Two of these plates, 64 mm apart, form the sides of a robot's fibre-laying head; one shape must serve both. Positions are millimetres ahead of the tool flange and above its axis. M5 screws hold the plate to a block at 188 / −90, 0 and 90, and to spacers at 312/190 (the reel's axle), 411/54 (the pinch roller's), 381/2, 322/−91, 233/−91, 231/31, 269/−33 and 375/−33. A feed roller's 10 mm bush sits at 438/93. M3 screws hold a controller at 236/104 and 296/60, a motor driver at 246/32 and 306/−4, a feed motor at 356/68 and 400/68, and a spray valve at 426/66 and 406/102. All these are light. Binder mist settles on the plate, and knocks against moulds are likely, so a new one should cost little. That makes 3,000 a year.

Cheap replacement and light loads point to 6 mm plywood, laser-cut and painted against the mist.

Both plates carry every hole, though each uses only some of the small ones. One drawing and one spare part then serve either side. The block and spacer holes are 5.5 mm and those for the M3 screws 3.4 mm. The bush is pressed into a 10 mm hole.

The outline follows the fixings instead of filling a rectangle. It is about 300 mm long and 340 high, with an arm up to the reel's axle that ends about 25 mm above it, and a nose round the feed roller. Corners are rounded to keep them from splintering when the head is knocked. Eight spacers and the block tie the two plates into a box, so that a thin sheet is stiff enough.

The model, in CadQuery:

```python
"""Head plate."""

import math
import cadquery as cq

CLEAR = {3: 3.4, 4: 4.5, 5: 5.5, 6: 6.6, 8: 9, 10: 11, 12: 13.5, 16: 17.5, 24: 26}

PLY_T = 6
REEL_AT = (312, 190)
ROLLER_AT = (438, 93)
FEED_MOTOR_AT = (378, 98)
HEAD_OUTLINE = [(176, 116), (176, -118), (252, -124), (290, -108), (328, -120), (380, -56), (474, 96), (446, 130), (380, 112), (342, 146), (336, 214), (294, 216), (282, 160), (248, 128), (220, 133)]
PINCH_AT = (411, 54)
SPACER_SPOTS = [REEL_AT, PINCH_AT, (381, 2), (322, -91), (233, -91), (231, 31), (269, -33), (375, -33)]
BLOCK_SPOTS = [(188, z) for z in (-90, 0, 90)]
CONTROLLER_AT, DRIVER_AT = (266, 82), (276, 14)
LANCE_VALVE_AT = (440, 86)


def outline(points, radius):
    """A closed outline with rounded corners: a square one gets the radius, a blunter one more and a sharper one less, as far as their sides allow."""
    corners = [cq.Vector(x, y) for x, y in points]
    arcs = []
    for before, corner, after in zip(corners[-1:] + corners, corners, corners[1:] + corners[:1]):
        a, b = (before - corner).normalized(), (after - corner).normalized()
        half = a.getAngle(b) / 2
        leg = min(radius / math.tan(half) ** 0.5 if half < 1.3 else 6 * radius, 0.45 * (before - corner).Length, 0.45 * (after - corner).Length)
        middle = corner + (a + b).normalized() * (leg * (1 - math.sin(half)) / math.cos(half))
        arcs.append((corner + a * leg, middle, corner + b * leg))
    sketch = cq.Workplane("XY").moveTo(arcs[-1][2].x, arcs[-1][2].y)
    for start, middle, end in arcs:
        sketch = sketch.lineTo(start.x, start.y).threePointArc((middle.x, middle.y), (end.x, end.y))
    return sketch.close()


def around(middle, spots):
    return [(middle[0] + x, middle[1] + y) for x, y in spots]


CONTROLLER_HOLES, DRIVER_HOLES, FEED_MOTOR_HOLES, LANCE_VALVE_HOLES = [(-30, 22), (30, -22)], [(-30, 18), (30, -18)], [(-22, -30), (22, -30)], [(-14, -20), (-34, 16)]
HEAD_PLATE_HOLES = around(CONTROLLER_AT, CONTROLLER_HOLES) + around(DRIVER_AT, DRIVER_HOLES) + around(FEED_MOTOR_AT, FEED_MOTOR_HOLES) + around(LANCE_VALVE_AT, LANCE_VALVE_HOLES)

plate = (
    outline(HEAD_OUTLINE, 14)
    .extrude(PLY_T)
    .faces(">Z")
    .workplane(origin=(0, 0, 0))
    .tag("top")
    .pushPoints(SPACER_SPOTS + BLOCK_SPOTS)
    .hole(CLEAR[5])
    .workplaneFromTagged("top")
    .pushPoints([ROLLER_AT])
    .hole(10)
    .workplaneFromTagged("top")
    .pushPoints(HEAD_PLATE_HOLES)
    .hole(CLEAR[3])
)

result = plate
```
